Design the hollow push rod of an electric actuator for hopper gates. It carries the force from a ball nut to the front pin adapter. Lengths are from the nut's shoulder.

- Nut: nose M26 x 1.5, 10 mm long. Its shoulder is 28 mm across four flats.
- Adapter: its shoulder bears 343.5 mm ahead. Its shank, 24.44 mm across and 18 long, has a neck 0.9 mm deep, 3 to 11 mm behind that shoulder. Behind the neck an O-ring needs a 24.5 mm bore.
- Outside, it slides in a bush of 30.45 mm bore and a wiper made for 30.2.
- Inside, a guide 23.4 mm across turns with the screw's tip.
- Load: 15,000 N push at rest; 1,500 N push and pull at 61 mm/s.
- The front end stands in rain and mud, -30 to +70 °C.
- 20,000 a year.

Bush, wiper and tip guide leave a tube of 30.2 mm outside and 24 inside. It is sawn from stainless stock, because rust would tear the wiper, and ground and polished outside.

- **Rear end:** the 3.1 mm wall has room for the M26 thread, with 2.1 mm left outside it. The thread is 11 mm deep for the 10 mm nose, followed by a 3 mm relief, so the end face seats on the nut's shoulder. The nut's flats leave 152 mm² of contact: 15,000 / 152 = 99 MPa.
- **Front end:** the bore opens to 24.5 mm over 18.5 mm, for shank and O-ring. Push goes straight from shoulder to end face.
- **Pull:** eight jaws crimp the wall 0.9 mm into the adapter's neck. The overlap is a ring of about 64 mm², so 1,500 N gives 23 MPa. A thread here would need its own locking.

CAD program (CadQuery, mm):

```python
"""Rod."""

import math

import cadquery as cq

ROD_D = 30.2
ROD_BORE, ROD_SEAT, ROD_THREAD, ROD_L = 24, 24.5, 11, 343.5
CRIMP_FROM, CRIMP_TO, CRIMP_DEEP, CRIMP_JAWS = 3, 11, 0.9, 8  # the dents of the crimp
SHANK_L = 18
RELIEF_W = 3
NOSE_M = 26


def turned(*points):
    """A body of revolution about Z from (diameter, z) points."""
    half = cq.Workplane("XZ").polyline([(d / 2, z) for d, z in points]).close()
    return half.revolve(360, (0, 0, 0), (0, 1, 0))


def groove(d, floor, z):
    return [(d, z), (floor, z), (floor, z + RELIEF_W), (d, z + RELIEF_W)]


def rod_blank():
    # its rear end lies on z = 0
    return turned((ROD_D, 0), (ROD_D, 0.5 - ROD_L), (ROD_D - 1, -ROD_L), (ROD_SEAT + 0.8, -ROD_L), (ROD_SEAT, 1.2 - ROD_L), (ROD_SEAT, SHANK_L + 0.5 - ROD_L),
                  (ROD_BORE, SHANK_L + 1.5 - ROD_L), (ROD_BORE, -ROD_THREAD - RELIEF_W), *groove(NOSE_M, NOSE_M + 0.3, -ROD_THREAD - RELIEF_W)[1:], (NOSE_M, 0))


def crimp(d):
    """The neck that the crimping jaws leave on a diameter."""
    return [(d, CRIMP_FROM), (d - 2 * CRIMP_DEEP, CRIMP_FROM + 1.5), (d - 2 * CRIMP_DEEP, CRIMP_TO - 2.5), (d, CRIMP_TO)]


# ridges stay between the jaws
ridges = (
    cq.Workplane("XY")
    .polarArray(ROD_D / 2, 0, 360, CRIMP_JAWS)
    .polygon(4, 1.6 * math.sqrt(2))
    .extrude(1.5 * CRIMP_TO)
)
neck = turned(*crimp(ROD_D), (ROD_D + 2, CRIMP_TO), (ROD_D + 2, CRIMP_FROM)).cut(ridges)

rod = (
    rod_blank()
    .cut(neck.translate((0, 0, -ROD_L)))
    .union(turned(*[(d, z - ROD_L) for d, z in crimp(ROD_SEAT)]))
)

result = rod
```
